Each foot of a toy robot has one driven axle with a gear in the middle and a wheel at each end, all turning together. We need 200,000 axles a year, so the cost of each counts.

Places along the axis, from the foot's centre:

- The gear case has plain holes of 2.2 mm in its walls, from 7.7 to 9.1 mm on both sides.
- The gear is acetal, 9.3 mm long, with a 1.92 mm through bore. It is pushed on from the positive end and must stop with its near end at -2.4 mm.
- The wheels are acetal. Their inner faces stand at ±9.4 mm, with blind bores of 1.62 mm, 5.6 mm deep.

The drive gives up to 52 N·mm. When a child leans on the toy, each wheel carries about 8 N at 13.3 mm from the centre. Use is indoors. Assembly is with hand presses and no gauges.

With only hand presses and no gauges, every press fit has to end on a stop. The axle is 30 mm long and 2 mm in diameter. A collar, 3.2 mm across and 1 mm wide, ends at -2.4 mm and stops the gear. The wheels stop when the axle's ends reach the floors of their bores.

The ends are reduced to 1.7 mm beyond about 9.2 mm. That lets the gear's 1.92 mm bore pass over the knurls for the wheels, so its grip isn't spoiled on the way. Knurls under gear and wheels carry the torque in the acetal. The plain 2 mm lengths run in the case.

A leaning child bends the thin end with 8 N × 3.9 mm = 31 N·mm. On 1.7 mm that is about 65 MPa, easy for mild steel.

At 200,000 a year, heading the collar and both ends from 2 mm wire wastes almost nothing, where turning would cut the whole length down from 3.2 mm bar. Zinc plating keeps off rust.

CAD program (build123d, mm):

```python
"""Axle. Knurled where the wheels and the gear are pressed on."""

from build123d import *

AXLE_D = 2
AXLE_L = 30
AXLE_END_D, AXLE_COLLAR_D, AXLE_COLLAR = 1.7, 3.2, 1  # the gear's bore clears the wheels' knurls, and stops at the collar
GEAR_X = (3.75, 0.95, -1.7, -4.8)  # the first is where the axle gear's teeth begin; the others belong to gears on other shafts, and aren't used here
WHEEL_X = 9.4
AXLE_HUB = (-6.15, 3.15)  # the ends of the axle gear's hub, from where its teeth begin; the gate's stub on its short end clears the case, and the wheels take the thrust


def axle_profile():
    """Radius and place, from end to end."""
    end, step, stop, tip = AXLE_L / 2, WHEEL_X - 0.2, GEAR_X[0] + AXLE_HUB[0], AXLE_END_D / 2
    half = [(AXLE_D / 2, step - 0.1), (tip, step + 0.2), (tip, end - 0.2), (tip - 0.2, end), (0, end)]
    collar = [(AXLE_D / 2, stop - AXLE_COLLAR), (AXLE_COLLAR_D / 2, stop - AXLE_COLLAR), (AXLE_COLLAR_D / 2, stop), (AXLE_D / 2, stop)]
    return [*((r, -z) for r, z in half[::-1]), *collar, *half]


with BuildPart() as axle:
    with BuildSketch(Plane.XZ):
        Polygon(*axle_profile(), align=None)
    revolve(axis=Axis.Z)

result = axle.part
```
